The motor of a joint actuator drives its three planets through this pinion, with 2.55 N m at peak and 3,510 rpm. Heights are from the output face.

The planets have 42 teeth of module 0.5, 20°, shifted by -0.5. They stand 13.5 mm from the axis, and their teeth lie between z = 12.4 and 18.5. The ratio needs 12 teeth here. Each mesh carries 283 N.

At the front the pinion runs in a ball bearing, 4 × 9 × 4 mm, from z = 6.8 to 10.8. An M2 screw must draw its inner ring tight from the front, and a rod screwed into the same thread guides the rotor in at assembly. At the rear it is held in the rotor's aluminium hub: a 5 mm bore from z = 19.4 to 22.4, then 4.6 mm up to z = 25.5. It must run true in both. Greased for life; 2,000 a year.

Twelve teeth would be undercut by the hob, so they are shifted out by 0.5, which also matches the planets. The full tip would then be nearly pointed, and a hard point chips. Cut back to 7.3 mm, it has a flat more than twice as wide.

The flanks see an estimated 1,590 MPa at peak, which calls for case-hardened 16MnCr5. The teeth run from z = 12.2 to 19.4, past the planets at both ends. Neck and shank, 5.2 and 5.02 mm, are thinner than the 5.25 mm root, so the hob runs clear.

Nose and shank are ground in one holding, and the shank centres the gear in the hub. A press fit that short is a poor drive, so a knurl behind it cuts into the aluminium and carries the torque. At 4.6 mm across it is sheared by only 133 MPa.

The nose ends 0.1 mm inside its bearing, so the screw clamps the ring. Its thread reaches z = 11.2.

The part in CadQuery (millimetres):

```python
"""Sun gear."""

from math import acos, cos, degrees, hypot, pi, radians, sin, tan
import cadquery as cq

LEAD_IN = 0.3
TAP_DRILL = {2: 1.6, 2.5: 2.05, 3: 2.5, 4: 3.3}
TIGHT = 0.01
NOSE_BEARING = (4, 9, 4)  # 684
NOSE_Z = 6.8
NOSE_TOP = NOSE_Z + NOSE_BEARING[2]
MODULE, PRESSURE_ANGLE, SHIFT = 0.5, 20, 0.5  # the sun is shifted out, planets and ring in
SUN_TEETH = 12
THINNING = 0.012
SUN_TIP_D = 7.3
SUN_Z, SUN_NECK_D, NOSE_GAP = 12.2, 5.2, 0.1  # the nose ends inside its bearing, so that its screw clamps the ring
NOSE_TAP_Z, NOSE_DRILL_Z = 11.2, 11.9  # M2 for that screw, and before it for the rod that guides the rotor in
SHANK_D, SHANK_GRIP, SHANK_Z = 5, 0.02, 22.2  # the sun's ground shank centres it in the rotor hub
KNURL_D, KNURL_TOP = 4.6, 25.2  # its hardened straight knurl, 4.8 over the tips, cuts into the hub and carries the torque
HUB_Z = 19.4


def polar(r, angle):
    return r * cos(radians(angle)), r * sin(radians(angle))


def around(count, first=0):
    return [first + k * 360 / count for k in range(count)]


SUN = [(0, NOSE_Z + NOSE_GAP), (NOSE_BEARING[0] - TIGHT, NOSE_Z + NOSE_GAP, LEAD_IN), (NOSE_BEARING[0] - TIGHT, NOSE_TOP), (SUN_NECK_D, NOSE_TOP), (SUN_NECK_D, SUN_Z),
       (SUN_TIP_D, SUN_Z, LEAD_IN), (SUN_TIP_D, HUB_Z), (SHANK_D + SHANK_GRIP, HUB_Z), (SHANK_D + SHANK_GRIP, SHANK_Z), (KNURL_D, SHANK_Z),
       (KNURL_D, KNURL_TOP, LEAD_IN), (0, KNURL_TOP)]


def chamfered(corners):
    """The (radius, z) points of a half section, with its chamfers cut."""
    points = []
    for k, (d, z, *cut) in enumerate(corners):
        for other in (corners[k - 1], corners[(k + 1) % len(corners)]) if cut else ():
            share = cut[0] / hypot((other[0] - d) / 2, other[1] - z)
            points.append((d / 2 + share * (other[0] - d) / 2, z + share * (other[1] - z)))
        if not cut:
            points.append((d / 2, z))
    return points


def flank(teeth, shift, inner_d, outer_d, thinning):
    """One involute flank from inner_d to outer_d: (radius, angle from the tooth's middle)."""
    involute = lambda angle: tan(angle) - angle
    pressure = radians(PRESSURE_ANGLE)
    base_r = MODULE * teeth / 2 * cos(pressure)
    half = (pi / 2 + 2 * shift * tan(pressure) - thinning / MODULE) / teeth + involute(pressure)
    start = max(base_r, inner_d / 2)
    radii = [start + (outer_d / 2 - start) * (k / 4) ** 1.5 for k in range(5)]
    return [(r, degrees(half - involute(acos(min(1, base_r / r))))) for r in radii]


def gear_outline(plane, teeth, shift, inner_d, outer_d, thinning, first=0):
    """An involute wheel with the middle of a tooth at the angle first."""
    side = flank(teeth, shift, inner_d, outer_d, thinning)
    (foot_r, foot), (tip_r, tip), step = side[0], side[-1], 360 / teeth
    outline = plane.moveTo(*polar(foot_r, first - foot))
    for a in around(teeth, first):
        outline = (
            outline
            .spline([polar(r, a - half) for r, half in side[1:]], includeCurrent=True)
            .threePointArc(polar(tip_r, a), polar(tip_r, a + tip))
            .spline([polar(r, a + half) for r, half in side[-2::-1]], includeCurrent=True)
            .threePointArc(polar(inner_d / 2, a + step / 2), polar(foot_r, a + step - foot))
        )
    return outline.close()


def tooth_gaps(teeth, shift, tip_d, z, height):
    """What the hob takes from a blank; a tooth stands on +x."""
    plane = cq.Workplane("XY", origin=(0, 0, z))
    gear = gear_outline(plane, teeth, shift, MODULE * (teeth - 2.5 + 2 * shift), tip_d + 0.04, THINNING).extrude(height)
    return cq.Workplane("XY", origin=(0, 0, z)).circle(tip_d / 2 + 1).extrude(height).cut(gear)


nose = cq.Workplane("XY", origin=(0, 0, NOSE_Z))
tap_drill = nose.circle(TAP_DRILL[2] / 2).extrude(NOSE_DRILL_Z - NOSE_Z)
thread = cq.Workplane("XY", origin=(0, 0, NOSE_Z)).circle(2 / 2).extrude(NOSE_TAP_Z - NOSE_Z)

sun = (
    cq.Workplane("XZ")
    .polyline(chamfered(SUN))
    .close()
    .revolve(360, (0, 0, 0), (0, 1, 0))
    .cut(tooth_gaps(SUN_TEETH, SHIFT, SUN_TIP_D, SUN_Z, HUB_Z - SUN_Z))
    .cut(tap_drill)
    .cut(thread)
)

result = sun
```
